A bait boat's propeller needs a shaft to join it to the coupling of its motor, through fresh water at one end and a dry hull at the other. Measured forward from the aft face of the propeller's hub: the hub is bored 2.56 mm and is 16 mm long, with a 1.2 mm cross pin at 15 mm and an M2.5 locknut behind it; a lip seal for 3 mm lies at 42.5 to 46.5 mm; bushes bored 3 mm H7 lie at 47.5 to 53.5 and 71.5 to 77.5 mm; the coupling's 3 mm bore runs from 78.9 to 84.5 mm with an M3 set screw at 81.5, and the motor's own shaft ends at 87.9 mm. Seal and bushes are slid on over the propeller end. Torque peaks at 0.1 N m, speed is 5,500 rpm, and 4,000 are needed a year.

Seal and bushes must pass over the thread and the pin's hole without being scratched, so the propeller end is thinner than the rest. It is 2.5 mm across for 21.5 mm, then a cone of 15 degrees a side leads up to the journal and opens the lip gently.

I take 303 stainless, which turns freely and stands fresh water. The ends are turned and the journal is ground centreless to 2.97 mm, 0.03 mm under the bushes' bore.

At 92 mm the shaft stands 5 mm out behind the hub for the locknut and stops 0.9 mm short of the motor's shaft. The cross hole is 1.2 mm, 20 mm from the aft end. Torque puts 0.1 / 0.0025 = 40 N on each side of the pin. A flat 7 mm long, 1.1 mm from the axis, gives the set screw a seat that cannot slip round.

The part in build123d (millimetres):

```python
"""Shaft. Z runs forward from its aft end, which lies 5 mm behind the aft face of the propeller's hub; SHAFT_X and PROP_X are measured from a point 8.5 mm farther aft."""

import math
from build123d import *

SHAFT_X, SHAFT_L, SHAFT_D, JOURNAL_D, FLAT_L, FLAT_DEPTH = 8.5, 92, 3, 2.97, 7, 0.4
TAIL_D = 2.5
TAIL_L = 21.5
TAIL_CONE = 15
PROP_X = 13.5
HUB_L = 16
DRIVE_PIN = (1.2, 6)


def turned(points):
    """A solid of revolution about Z from its outline of (radius, height)."""
    with BuildPart() as part:
        with BuildSketch(Plane.XZ):
            Polygon(*points, align=None)
        revolve(axis=Axis.Z)
    return part.part


PIN_AT = PROP_X + HUB_L - 1 - SHAFT_X  # the drive pin, from the shaft's aft end
JOURNAL_AT = TAIL_L + (JOURNAL_D - TAIL_D) / 2 / math.tan(math.radians(TAIL_CONE))

r, tail = JOURNAL_D / 2, TAIL_D / 2
with BuildPart() as shaft:
    add(turned([(0, 0), (tail - 0.35, 0), (tail, 0.35), (tail, TAIL_L), (r, JOURNAL_AT), (r, SHAFT_L - 0.3), (r - 0.3, SHAFT_L), (0, SHAFT_L)]))  # M2.5 end
    with Locations((0, FLAT_DEPTH - SHAFT_D / 2, SHAFT_L - FLAT_L)):
        Box(4, 2, FLAT_L, align=(Align.CENTER, Align.MAX, Align.MIN), mode=Mode.SUBTRACT)
    with Locations(Plane.XZ.shift_origin((0, 0, PIN_AT))):
        Cylinder(DRIVE_PIN[0] / 2, 4, mode=Mode.SUBTRACT)

result = shaft.part
```
